A cart's deck overhangs its main beam, and a rack foot of 12.3 kN may stand on the overhang, 110 mm from the beam's side. Design the upright piece that carries this load back to the beam; 640 are needed a year, for a painted indoor frame. Measured down from the deck's underside, the beam's side is flat from 19 to 141 mm. Out at the edge, its upper flange against the deck's underside, runs a channel 80 mm high with 6 mm walls, open toward the beam. The inside of its web is 104 mm from the beam's side, and its flanges begin at 70 mm. Swinging wheel panels pass 116 mm below the deck.

A single plate on edge does this, laser-cut from 10 mm S235 and welded to deck, beam and channel. At the beam it reaches 108 mm down, which leaves 8 mm over the swinging panels.

The moment is 12.3 kN x 0.11 m = 1.35 kN m. The plate touches the flat of the beam over 89 mm, so the stress there is 1.35 kN m/(10 x 89²/6 mm3) = 102 MPa, even if the deck gives no help.

The outer end is a tongue 66 mm high that enters the channel with 1 mm above and below and meets its web. The shoulder stops 2 mm short of the upper flange. Corners are cut back about 10 mm at the web and at the top of the beam, so that the plate clears the seams there. The underside slopes up toward the tongue, where the moment is smaller.

The model, in FreeCAD:

```python
"""Stiffener."""

import FreeCAD as App
import Part
from FreeCAD import Vector

GAUGE = 650
RAIL_HEAD = 40
RAIL_X = (GAUGE + RAIL_HEAD) / 2
DECK_W = 1000
DECK_LIP = 5
SIDE_X = DECK_W / 2 - DECK_LIP
BAND_H, BAND_W, BAND_T = 80, 40, 6
BEAM_W = 80
STIFFENER_T = 10
STIFFENER_H = 108

reach = SIDE_X - BAND_T - RAIL_X - BEAM_W / 2
toe, snipe = reach + BAND_T - BAND_W - 2, 10
# from the long beam into the band, its corners sniped for the seams
points = [(0, -STIFFENER_H), (2 * snipe, -STIFFENER_H), (toe - snipe, BAND_T + 1 - BAND_H), (reach - snipe, BAND_T + 1 - BAND_H),
          (reach, BAND_T + snipe - BAND_H), (reach, -BAND_T - snipe), (reach - snipe, -BAND_T - 1), (toe, -BAND_T - 1), (toe, 0),
          (snipe, 0), (0, -snipe)]
outline = Part.makePolygon([Vector(x, y, -STIFFENER_T / 2) for x, y in points + points[:1]])
plate = Part.Face(outline).extrude(Vector(0, 0, STIFFENER_T))

result = plate
Part.show(result)
```
